- Holds a power inverter upright in a vehicle's equipment box, in line with the cooling fans in a side wall.
- Datum: the inverter's mounting plane is x = 0, the box floor z = 0, the vehicle's centreline y = 0.
- Inverter: 5.1 kg, standing out to x = 75. Six M4 screws at y = -136, -26 and 84, z = 25.5 and 181.5. Its air path is centred at z = 103.5.
- Floor: two M6 studs at x = 87, y = -85 and 85, tightened from above with the inverter in place. A terminal block's housing stands on it from x = 97 at y = -142 to -82, and the block's mounting ear from x = 79 at y = -122 to -102.
- Battery: begins 7 mm behind the plane. Two brackets from it meet the part's back at y = -170.5 and 170.5, z = 168 to 190, each 18 mm wide.
- Load: 100 N from the inverter on rough ground.
- Room: z up to 215. Dry. 200 a year.

With 7 mm behind the plane, the support must be a thin upright wall. I use 1.5 mm DC01, 360 mm wide, which reaches just past both brackets, and 200 mm high, which clears the upper screws.

A flat sheet would drum, so the top is turned forward in a 12 mm flange and the bottom in a 30 mm foot. Both lie on the inverter's side, away from the battery.

The studs stand 12 mm beyond the inverter's front, where a socket reaches them from above. Making the whole foot that deep would cover floor for nothing, so two 30 mm tongues reach out to x = 95, with 6.6 mm holes. Just 2 mm longer, the tongue at y = -85 would touch the terminal block, whose housing begins at x = 97, and leave nothing for tolerances. The 8 mm beyond the studs' axes carry the nuts' 14.2 mm flanges, which need 7.1 mm.

Six 5.4 mm holes take M4 clinch nuts, as no hand fits behind. The part is one laser blank with two bends, zinc plated after its brackets are welded on.

CAD program (CadQuery, mm):

```python
"""Tray. A bulkhead between battery and inverter, its face on x = 0: it holds the inverter in line with the fans."""

import cadquery as cq

SIDES = (-1, 1)
CLEAR = {3: 3.4, 4: 4.5, 5: 5.5, 6: 6.6, 8: 9, 16: 17}  # clearance holes
CLINCH = {3: (4.2, 6.3, 1.5), 4: (5.4, 7.9, 2), 5: (6.4, 8.7, 2), 6: (8.7, 11, 4)}  # clinch nuts: hole, body, height
SHEET = 1.5
BOX_Z = 237
FLOOR_Z = BOX_Z + SHEET
VENT_Z = 342
LIP_FLANGE = 12
TRAY_W = 360
TRAY_H = 200
TRAY_FOOT = 30
TONGUE_W = 30
TRAY_STUDS = [(87, s * 85) for s in SIDES]  # on tongues that reach out from under the inverter
INVERTER_Y = -26
INVERTER_HOLES = [(a, b * 78) for a in (-110, 0, 110) for b in SIDES]

# Sheet bent square at each corner to an inside radius of its thickness
tray = (
    cq.Workplane("XZ", origin=(0, TRAY_W / 2, 0))
    .moveTo(TRAY_FOOT, 0)
    .lineTo(SHEET, 0)
    .tangentArcPoint((-SHEET, 2 * SHEET), relative=False)
    .lineTo(-SHEET, TRAY_H - 2 * SHEET)
    .tangentArcPoint((SHEET, TRAY_H), relative=False)
    .lineTo(LIP_FLANGE, TRAY_H)
    .lineTo(LIP_FLANGE, TRAY_H - SHEET)
    .lineTo(SHEET, TRAY_H - SHEET)
    .tangentArcPoint((0, TRAY_H - 2 * SHEET), relative=False)
    .lineTo(0, 2 * SHEET)
    .tangentArcPoint((SHEET, SHEET), relative=False)
    .lineTo(TRAY_FOOT, SHEET)
    .close()
    .extrude(TRAY_W)
)

for x, y in TRAY_STUDS:
    # carries the nut's flange, and ends 2 short of the terminal block
    tongue = (
        cq.Workplane("XY", origin=(TRAY_FOOT, y, 0))
        .box(x + 8 - TRAY_FOOT, TONGUE_W, SHEET, centered=(False, True, False))
    )
    tray = tray.union(tongue)

inverter_holes = (
    cq.Workplane("YZ", origin=(-SHEET, INVERTER_Y, VENT_Z - FLOOR_Z))
    .pushPoints(INVERTER_HOLES)
    .circle(CLINCH[4][0] / 2)
    .extrude(SHEET)
)
stud_holes = (
    cq.Workplane("XY")
    .pushPoints(TRAY_STUDS)
    .circle(CLEAR[6] / 2)
    .extrude(SHEET)
)

result = tray.cut(inverter_holes).cut(stud_holes)
```
